This plate closes the motor end of a linear stage and holds the screw's thrust bearings.

Datum: body centreline and underside; depths outward from the inner face. Screw axis at (0, 46).

- Body end, 80 × 72: M5 threads at (±34, 66) and (±22, 5.5); 4 mm dowels standing out 4 mm at (±14.5, 6) and (±36, 55).
- Bearing pair: 28 mm outside, depths 6 to 22. The rings may be backed outside 23 mm diameter.
- Retainer: 27.9 mm nose, 2 mm long, four M3 on a 35 mm circle, at 0, 90, 180 and 270°.
- Motor bracket: seats at depth 15, bore 42. It has M4 threads on a 52 mm circle at 30, 150, 210 and 330°, and a 4.3 mm clocking hole at 0°.
- Rubber stop: 28 mm round, seat at depth 3.
- Strip clamp on top: M3 at 0 and ±15.5, depth 5.
- Loads: 1,360 N either way; 1.6 J of impact on the rubber stop; retainer's clamping force 6.7 kN; 3 N m.
- Keep clear of the bed at height 0.
- 600 a year.

Three things must agree here: bearing axis, dowels and bracket. The plate is milled from 6061, and the bearing seat, spigot and base dowel holes are cut in one set-up. Those dowel holes run right through so that they can be reamed from the same side as the seat.

The bearings need more depth than the 15 mm plate has. A spigot of 41.96 mm, 8.5 mm long, extends the seat to 17.5 mm and also centres the bracket.

Between the seat and the rubber stop's 28.5 mm cup remains a 3 mm shoulder. Clamping force and peak thrust together shear it at (6,700 + 1,360) / (π × 28 × 3) = 31 MPa. The retainer's M3 threads sit in the spigot's wall with 2 mm of metal on either side. The bracket's screws go in from the inner face, with their heads sunk 7 mm.

The model, in build123d:

```python
"""Drive plate."""

from math import cos, radians, sin
from build123d import *

BODY_W = 80
BODY_H = 72
AXIS_Z = 46
LEAD_IN = 0.5  # chamfer of the seats and the spigot
PITCH = {3: 0.5, 4: 0.7, 5: 0.8, 6: 1.0}
CLEARANCE = {3: 3.4, 4: 4.5, 5: 5.5}
COUNTERBORE = {3: 6.0, 4: 7.5, 5: 9.4}
DOWEL_SUNK = 6
DOWEL_TIGHT, DOWEL_SLIP, DOWEL_SLIP_DEPTH, DOWEL_LEAD = 3.98, 4.02, 5, 0.3  # reamed holes
COVER_DOWEL = (36, 55)
BASE_DOWELS = [(-14.5, 6), (14.5, 6)]  # the body's lower dowels, which place the screw's bearings
PLATE_T, PLATE_CORNER_R = 15, 0.5
UPPER_SCREWS = [(-34, 66), (34, 66)]
LOWER_SCREWS = [(-22, 5.5), (22, 5.5)]
PLATE_RELIEF = 0.2  # the plates stay clear of the bed that the base is bolted to
CLAMP_PITCH = 15.5
CLAMP_INSET = 5
CLAMP_THREAD = 7
BUFFER_CUP = 28.5
BEARING_W = 8
FIXED_D = 28
SHOULDER_BORE = 23
PLATE_CUP_L = 3
SPIGOT_D, SPIGOT_L, SPIGOT_PLAY = 42, 8.5, 0.04
RETAINER_CIRCLE = 35
RETAINER_THREAD = 7
NOSE_L = 2
RETAINER_GAP = 0.5
NECK_CIRCLE = 52
NECK_ANGLES = (30, 150, 210, 330)
NECK_SINK = 7


def polar(diameter, angles):
    return [(diameter / 2 * cos(radians(a)), diameter / 2 * sin(radians(a))) for a in angles]


COVER_DOWELS = [(way * COVER_DOWEL[0], COVER_DOWEL[1]) for way in (-1, 1)]
CLAMP_SCREWS = (-CLAMP_PITCH, 0, CLAMP_PITCH)
RETAINER_SCREWS = polar(RETAINER_CIRCLE, (0, 90, 180, 270))
NECK_SCREWS = polar(NECK_CIRCLE, NECK_ANGLES)
NECK_DOWEL = (NECK_CIRCLE / 2, 0)
FIXED_SEAT_L = 2 * BEARING_W + NOSE_L - RETAINER_GAP
UP = (Align.CENTER, Align.CENTER, Align.MIN)
DOWN = (Align.CENTER, Align.CENTER, Align.MAX)


def drilled(diameter, depth):
    Cylinder(diameter / 2, depth, align=DOWN, mode=Mode.SUBTRACT)


def tapped(size, depth):
    drilled(size, depth)
    drilled(size - PITCH[size], depth + 3 * PITCH[size])


def seat(diameter, depth, lead=LEAD_IN):
    drilled(diameter, depth)
    Cone(diameter / 2, diameter / 2 + lead, lead, align=DOWN, mode=Mode.SUBTRACT)


def level(z, way=1):
    """The plane at height z, looking up or down, with x as the piece's."""
    return Plane((0, 0, z), x_dir=(1, 0, 0), z_dir=(0, 0, way))


def about_axis(points):
    return [(u, v + AXIS_Z) for u, v in points]


def from_below(points):
    return [(u, -v) for u, v in points]


def plate_blank():
    with BuildSketch() as blank:
        with Locations((0, PLATE_RELIEF)):
            RectangleRounded(BODY_W, BODY_H - PLATE_RELIEF, PLATE_CORNER_R, align=(Align.CENTER, Align.MIN))
    return blank.sketch


def clamp_threads(z):
    with Locations(*[Plane((u, BODY_H, z), z_dir=(0, 1, 0)) for u in CLAMP_SCREWS]):
        tapped(3, CLAMP_THREAD)


top = PLATE_T + SPIGOT_L
with BuildPart() as plate:
    extrude(plate_blank(), PLATE_T)
    with Locations((0, AXIS_Z, PLATE_T)):
        Cylinder((SPIGOT_D - SPIGOT_PLAY) / 2, SPIGOT_L, align=UP)  # pilots the bracket
    chamfer(plate.edges().group_by(Axis.Z)[-1], LEAD_IN)
    with Locations(level(top)):
        with Locations((0, AXIS_Z)):
            seat(FIXED_D, FIXED_SEAT_L)  # H7 seat of the 7001 pair
            drilled(SHOULDER_BORE, top)
        with Locations(*about_axis(RETAINER_SCREWS)):
            tapped(3, RETAINER_THREAD)
    with Locations(level(PLATE_T)):
        with Locations(*UPPER_SCREWS, *LOWER_SCREWS):
            drilled(CLEARANCE[5], PLATE_T)
        with Locations(*about_axis(NECK_SCREWS)):
            drilled(CLEARANCE[4], PLATE_T)
        with Locations(*about_axis([NECK_DOWEL])):
            drilled(DOWEL_TIGHT, DOWEL_SUNK + 1)
    with Locations(level(0, -1)):
        with Locations((0, -AXIS_Z)):
            seat(BUFFER_CUP, PLATE_CUP_L)
        with Locations(*from_below(about_axis(NECK_SCREWS))):
            drilled(COUNTERBORE[4], NECK_SINK)
        with Locations(*from_below(BASE_DOWELS)):
            seat(DOWEL_SLIP, PLATE_T, DOWEL_LEAD)  # right through, so that they are reamed with the bearing seat
        with Locations(*from_below(COVER_DOWELS)):
            seat(DOWEL_SLIP, DOWEL_SLIP_DEPTH, DOWEL_LEAD)
    clamp_threads(CLAMP_INSET)

result = plate.part
```
